- Ties the upper and lower hinge arms of a door leaf, so that they swing together although only the upper one is driven.
- Datum: midway between its two screws on the lower arm; x along the leaf, y toward the robot's inside, mm.
- The arms are parallel steel plates, 4 thick, with facing sides 290 apart.
- Each has two 4.5 holes at x ±7.5, for M4 × 12 screws.
- The flat of each plate reaches from y −8 to y 9.7. Leaf screws' heads come to y −9.
- The leaf's pivot is 63 away, so a jam at the lower corner (2.2 N·m) loads the bar sideways with 35 N, mainly along y.
- Swings with the door; indoors.
- Four a robot, 4,000 a year.

Flat bar, 25 × 10 mm, sawn to 290 mm, needs no shaping beyond its four threaded holes. The 10 mm side fits the flat of the arms, and 25 mm gives the two screws room along the leaf.

With its ends held square by the arms, 35 N bends it by 35 × 290³ / (12 × 69,000 × 2,083) = 0.5 mm, at a stress of about 12 MPa. That keeps the leaf's two ends close to each other.

Aluminium makes it 0.2 kg; the same bar in steel would put nearly 0.6 kg on the moving leaf. The threads are 10 mm deep, since the screws enter by 8, and a jig places both ends alike so that the arms line up. Indoors the aluminium needs no coating.

The model, in CadQuery:

```python
"""Leaf stile."""

import cadquery as cq

SIDES = (1, -1)
UP = (0, 0, 1)
DOWN = (0, 0, -1)
HINGE_T = 4
LOW_ARM_Z, HIGH_ARM_Z = 289.5, 587.5  # the outer faces of the two arms
STILE = (25, 10)
STILE_HOLES = 15
STILE_THREAD = 10
STILE_DRILL = 14
LEAD_IN = 0.5


def turned(points):
    """A (radius, z) outline turned about z."""
    return cq.Workplane("XZ").polyline(points).close().revolve(360, (0, 0), (0, 1))


def blind_thread(d, pitch, depth, drill):
    """A tapped hole that goes up from z = 0: mouth, thread, core hole and drill point."""
    core = (d - pitch) / 2
    return [(d / 2 + LEAD_IN, 0), (d / 2, LEAD_IN), (d / 2, depth), (core, depth), (core, drill), (0, drill + 0.6 * core)]


STILE_L = HIGH_ARM_Z - LOW_ARM_Z - 2 * HINGE_T
STILE_ENDS = [((s * STILE_HOLES / 2, 0, z), way) for z, way in ((0, UP), (STILE_L, DOWN)) for s in SIDES]

part = cq.Workplane("XY").box(*STILE, STILE_L, centered=(True, True, False))
hole = turned([(0, 0), *blind_thread(4, 0.7, STILE_THREAD, STILE_DRILL)]).val()
for at, way in STILE_ENDS:
    plane = cq.Plane(origin=at, xDir=(1, 0, 0), normal=way)
    part = part.cut(cq.Workplane(obj=hole.moved(cq.Location(plane))))

result = part
```
